- Insulates a mains circuit board from the earthed steel case around it. Bare gaps under 2.5 mm are not allowed; flame rating V0.
- Datum: x from the case's centre, y from its front, z from its underside.
- Case: floor top z 0.8; left wall x -33.2; low lip on the right, inner face x 32.4.
- Board: x ±31, from y 31.5, underside z 5; leads hang 1.2 below. Mains parts end before y 161. On the right, from y 83.5 back, tall ones reach out to x 31 as high as z 24.6; the steel cover's wall there is at x 33.2.
- Board posts, 4.2 across: (-27, 36), (26.5, 54.6), (-27, 130), (26.5, 130.5).
- Cover hooks just above the floor: 7 wide at y 28 and 98, reaching in to x 30.4.
- Moving latch inside the right wall: back to y 69, above z 16.8.
- A heat pad lies on the bare floor from y 161.8.
- 200,000 a year.

The board's edges are 2.2 from the left wall and 1.4 from the lip, both under 2.5, so a flat sheet below the board is not enough. The liner is a trough of 0.4 polycarbonate film, V0, with sides up to z 28. The height is for the tall parts on the right, which are also only 2.2 from the cover's wall.

It is cut flat on a steel-rule die and folded warm over a form. The inner radius is 2.

Four holes of 4.8 drop over the posts with 0.3 play all round, which also locates the film. The right side stands 0.4 inside the lip. It is cut down to z 16 as far as y 71, so the latch swings free; the tall parts close to the wall only start behind that, at y 83.5. A notch 9.4 wide clears the cover's hook at y 98, and the front right corner is cut away for the one at y 28. The film stops at y 161, short of the heat pad, which needs bare steel.

CAD program (FreeCAD, mm):

```python
"""Liner."""

import FreeCAD as App
import Part
from FreeCAD import Vector

WIDTH = 68
HEIGHT = 40.4
T = 0.8  # all sheet metal
FLOOR = 0
SIDE = WIDTH / 2
INNER = SIDE - T
RELIEF, PLAY = 1.2, 0.3  # beside a bend; between stamped pieces
HOOK_YS = (28, 98, 169)
HOOK_W = 7
HOOK_TIP = 30.4
LEAF_END = 69
STANDOFF_D = 4.2
BOARD_SCREWS = [(-27, 36), (26.5, 54.6), (-27, 130), (26.5, 130.5), (-27, 179), (27, 179)]
LINER_T, LINER_R, LINER_FRONT, LINER_REAR, LINER_TOP, LINER_NOTCH = 0.4, 2, 30.5, 161, 28, 16


def block(inset, r):
    """The liner's envelope, inset from the sheet's middle line, with its lower edges rounded."""
    bottom = z + inset
    box = Part.makeBox(
        right - left - 2 * inset,
        LINER_REAR - LINER_FRONT,
        LINER_TOP - bottom,
        Vector(left + inset, LINER_FRONT, bottom),
    )
    lower = [e for e in box.Edges if e.BoundBox.ZMax < bottom + 0.01 and e.BoundBox.XLength < 0.01]
    return box.makeFillet(r, lower)


left, right, z = 0.1 + LINER_T / 2 - INNER, INNER - T - 0.4 - LINER_T / 2, FLOOR + T + LINER_T / 2  # the right fold clears the base's lip
liner = block(-LINER_T / 2, LINER_R + LINER_T).cut(block(LINER_T / 2, LINER_R))

# clears the latch
notch = Part.makeBox(SIDE, LEAF_END + 2, HEIGHT, Vector(0, 0, LINER_NOTCH))

# clears the cover's hooks
hook_w = HOOK_W + 2 * RELIEF
hook_h = 2 * (LINER_R + LINER_T)
hooks = [
    Part.makeBox(SIDE, hook_w, hook_h, Vector(HOOK_TIP - RELIEF, y - hook_w / 2, z - hook_h / 2))
    for y in HOOK_YS
    if y < LINER_REAR
]

screws = [
    Part.makeCylinder(STANDOFF_D / 2 + PLAY, 2 * LINER_T, Vector(x, y, z - LINER_T))
    for x, y in BOARD_SCREWS
    if y < LINER_REAR
]

result = liner.cut([notch] + hooks + screws)
Part.show(result)
```
